- Roofs a drive wheel's well and holds down its swinging arm. 200,000 a year.
- Datum: robot's centre; x left, y to the nose, z down from the top face.
- Lower well: x 101.6 to 143.9, y −64 to 50, ending at z 34. Posts for 2.9 mm screws: (96.6, ±16), (149, −35).
- Arm pivot: y −44.5, z 34. A 31.7 mm collar lies in the inner wall, an 8 mm pin in the outer. The arm's 5 mm peg must stop at y −23.1, z 29, under 85 N.
- Tyre top z 10.9; case underside z 6.8. The arm's spring lever, x 124 to 126.5, sweeps up to z 9.1 at y −44.5.
- An 8.5 mm tension spring at x 132, z 13 needs an anchor at y 43 for 24 N. It is hooked on last, from above.
- A 13 × 6 mm microswitch sits at (116.5, −31.6), z 10.6, holes 6.5 mm apart; its lead exits inboard.
- Passing leads, x 89 to 101, must stay above z 18.6.

Everything here can be formed along one mould direction except the lead's hole, so the cap is a single ABS moulding with 2 mm walls, parted at z 34.

That parting runs through the pivot axis. The rim therefore carries the upper halves of both pivot seats, 32 mm and 8.3 mm across, and screwing the cap down captures the arm. A notch beside the outer seat has its floor at z 26.5, where the 5 mm peg stops.

The ceiling's underside is at z 9, 1.9 mm above the tyre. But a flat underside would be only 0.1 mm above the arm's spring lever in mid-swing, less than the 0.15 mm of play in the pivot seats, so the lever could rub. The underside is therefore recessed to z 8.5 from x 123 to the spring's slot and from y −53 to −36, which leaves 1.5 mm of ceiling and a gap of 0.6 mm. A 9.5 mm slot through the ceiling lets the spring in after the screws are tight. The anchor is a 5 mm peg on a rib from the front wall. The spring pulls 2 mm from the rib, so the peg bends at 24 × 2 / 12.3 = 4 MPa.

Two posts carry the microswitch, one with a locating peg, one with a screw hole. Its lead leaves by a 4 mm hole, and a short trough outside the inner wall carries the passing leads.

CAD program (CadQuery, mm):

```python
"""Left wheel cap. The upper half of a wheel's well, which shuts the arm's pivots"""

import math
import cadquery as cq

WALL, THIN, GAP, DRAFT = 2.5, 2, 0.3, 0.6
CLEAR = 3.3
SWITCH_T = 5.8
SWITCH_PITCH = 6.5
SWITCH_PRESSED = 6.1
SWITCH_POST, SWITCH_PEG, SWITCH_PILOT = 3.8, 1.9, 1.25  # it sits on a peg and is held by a 1.6 screw
ARM_X, PIVOT_Y, PIVOT_Z, ARM_ANGLE, ARM_SWING = 124, -44.5, 34, 38, 26
ARM_R = 16
TRUNNION_D = 8
STOP_R, STOP_D, LEVER_R, LEVER_D = 22, 5, 21.5, 4  # stop peg and spring peg
SPRING_X, ANCHOR_Y, ANCHOR_D, ARM_SPRING_D = 132, 43, 5, 8.5
WELL = (101.6, 143.9, -64, 50)
CAP_TOP, CAP_SCREWS = 7, [(96.6, -16), (96.6, 16), (149, -35)]
DROP_SWITCH_X = 116.5
DROP_SWITCH_Z = 10.6
TROUGH = (87, 4, 10, 18.6)  # on the cap, for the leads that pass it: inner edge, both ends and floor


def level(z):
    return cq.Workplane("XY", origin=(0, 0, z))


def across(x):
    return cq.Workplane("YZ", origin=(x, 0, 0))


def link(plan, a, ra, b, rb):
    """Two circles and the tangents between them."""
    way = math.degrees(math.atan2(b[1] - a[1], b[0] - a[0]))
    side = math.degrees(math.acos((ra - rb) / math.dist(a, b)))
    return (
        plan.moveTo(*polar(ra, way + side, a))
        .threePointArc(polar(ra, way + 180, a), polar(ra, way - side, a))
        .lineTo(*polar(rb, way - side, b))
        .threePointArc(polar(rb, way, b), polar(rb, way + side, b))
        .close()
    )


def polar(r, angle, about=(0, 0)):
    return about[0] + r * math.cos(math.radians(angle)), about[1] + r * math.sin(math.radians(angle))


def wheel_well(inset):
    """Outline of the well at the level of the pivots, drawn in by inset."""
    x0, x1, y0, y1 = WELL
    return (
        level(PIVOT_Z)
        .polyline([(x0, y0), (x1, y0), (x1, y1 - 12), (x1 - 7, y1), (x0, y1)])
        .close()
        .extrude(-1)
        .edges("|Z")
        .edges("not <X")
        .fillet(5)
        .edges("|Z and <X")
        .fillet(3)
        .faces(">Z")
        .wires()
        .toPending()
        .offset2D(-inset)
    )


def on_arm(r, angle, swing=0):
    """(y, z) of a point of the wheel arm, given about its pivot."""
    return polar(r, ARM_ANGLE + angle - swing, (PIVOT_Y, PIVOT_Z))


STOP_ANGLE = ARM_SWING / 2 - ARM_ANGLE  # the stop peg swings evenly about the level of the pivot
LEVER_ANGLE = STOP_ANGLE - 90
LEVER_Y, LEVER_Z = on_arm(LEVER_R, LEVER_ANGLE)
DROP_SWITCH_Y = LEVER_Y + LEVER_D / 2 + SWITCH_PRESSED  # pressed only when the wheel hangs right out
DROP_LEAD = (DROP_SWITCH_Y + 2.5, DROP_SWITCH_Z + 2.4)
DROP_PEG = (DROP_SWITCH_X + SWITCH_PITCH / 2, DROP_SWITCH_Y)
DROP_SCREW = (DROP_SWITCH_X - SWITCH_PITCH / 2, DROP_SWITCH_Y)

inside = CAP_TOP + THIN
cap = wheel_well(0.35).extrude(CAP_TOP - PIVOT_Z, combine=False, taper=DRAFT)
cap = cap.faces("<Z").edges().chamfer(1.2)
for x, y in CAP_SCREWS:
    inner = (x + math.copysign(6, ARM_X - x), y)
    cap = cap.union(link(level(PIVOT_Z), (x, y), 3.4, inner, 5).extrude(-THIN))
cap = cap.cut(wheel_well(0.35 + THIN).extrude(inside - PIVOT_Z, combine=False, taper=DRAFT))

# room for the arm's spring lever in mid-swing
cap = cap.cut(level(inside).moveTo(ARM_X + 1.5, PIVOT_Y).rect(5, 17).extrude(-0.5, taper=DRAFT))
cap = cap.cut(across(WELL[0] - 1).moveTo(PIVOT_Y, PIVOT_Z).circle(ARM_R).extrude(WALL + 2))

# Seat of the arm's outer pivot, and the notch whose floor stops the arm
y, z = on_arm(STOP_R, STOP_ANGLE, ARM_SWING)
notch_floor = z - STOP_D / 2
saddle = across(WELL[1] - WALL - 1)
cap = cap.cut(saddle.moveTo(PIVOT_Y, PIVOT_Z).circle((TRUNNION_D + GAP) / 2).extrude(WALL + 2))
cap = cap.cut(
    across(WELL[1] - WALL - 1)
    .polyline([(y - 4.2, PIVOT_Z), (y - 3.6, notch_floor), (y + 4, notch_floor), (y + 4.6, PIVOT_Z)])
    .close()
    .extrude(WALL + 2)
)

edge, start, end, floor = TROUGH
cap = cap.union(
    cq.Workplane("XZ", origin=(0, start, 0))
    .polyline([
        (edge, inside), (edge + 1.3, inside), (edge + 1.5, floor), (WELL[0] + 1.4, floor),
        (WELL[0] + 1.4, PIVOT_Z), (WELL[0] + 0.2, PIVOT_Z), (WELL[0], floor + 1.6), (edge - 0.2, floor + 1.6),
    ])
    .close()
    .extrude(start - end)
)

cap = cap.union(level(inside).pushPoints([DROP_PEG, DROP_SCREW]).circle(SWITCH_POST / 2).extrude(DROP_SWITCH_Z - inside))
cap = cap.union(level(DROP_SWITCH_Z).moveTo(*DROP_PEG).circle(SWITCH_PEG / 2).extrude(SWITCH_T / 2))
# Drafted hole for a thread-forming screw, with a lead-in
cap = cap.cut(
    level(DROP_SWITCH_Z).moveTo(*DROP_SCREW).circle((SWITCH_PILOT + 0.05) / 2).extrude(CAP_TOP - DROP_SWITCH_Z, taper=DRAFT)
)
cap = cap.cut(level(DROP_SWITCH_Z).moveTo(*DROP_SCREW).circle((SWITCH_PILOT + 0.65) / 2).extrude(-0.4, taper=45))
cap = cap.cut(level(CAP_TOP).pushPoints(CAP_SCREWS).circle(CLEAR / 2).extrude(PIVOT_Z - CAP_TOP))

# The spring is hooked on through a slot, once the cap is screwed down
slot_end, slot_width = ANCHOR_Y - 1.5, ARM_SPRING_D + 1
slot_depth = LEVER_Z + 2 - CAP_TOP
cap = cap.cut(
    level(CAP_TOP)
    .moveTo(SPRING_X, (PIVOT_Y + slot_end) / 2)
    .slot2D(slot_end - PIVOT_Y + slot_width, slot_width, 90)
    .extrude(slot_depth, taper=DRAFT)
)
cap = cap.cut(level(CAP_TOP).moveTo(SPRING_X, ANCHOR_Y + 0.8).rect(4, 8).extrude(slot_depth, taper=DRAFT))
rib_start, rib_end = ANCHOR_Y - 1, WELL[3] - 1.5
cap = cap.union(
    level(LEVER_Z + 2)
    .moveTo(SPRING_X, (rib_start + rib_end) / 2)
    .rect(2.2, rib_end - rib_start)
    .extrude(PIVOT_Z - 4 - (LEVER_Z + 2), taper=DRAFT)
)
cap = cap.union(
    level(LEVER_Z + 6).moveTo(SPRING_X, ANCHOR_Y).circle(ANCHOR_D / 2).extrude(CAP_TOP - (LEVER_Z + 6), taper=DRAFT)
)

# Hole for the switch's leads
cap = cap.cut(across(WELL[0] - 40).moveTo(*DROP_LEAD).circle(2).extrude(43))

result = cap
```
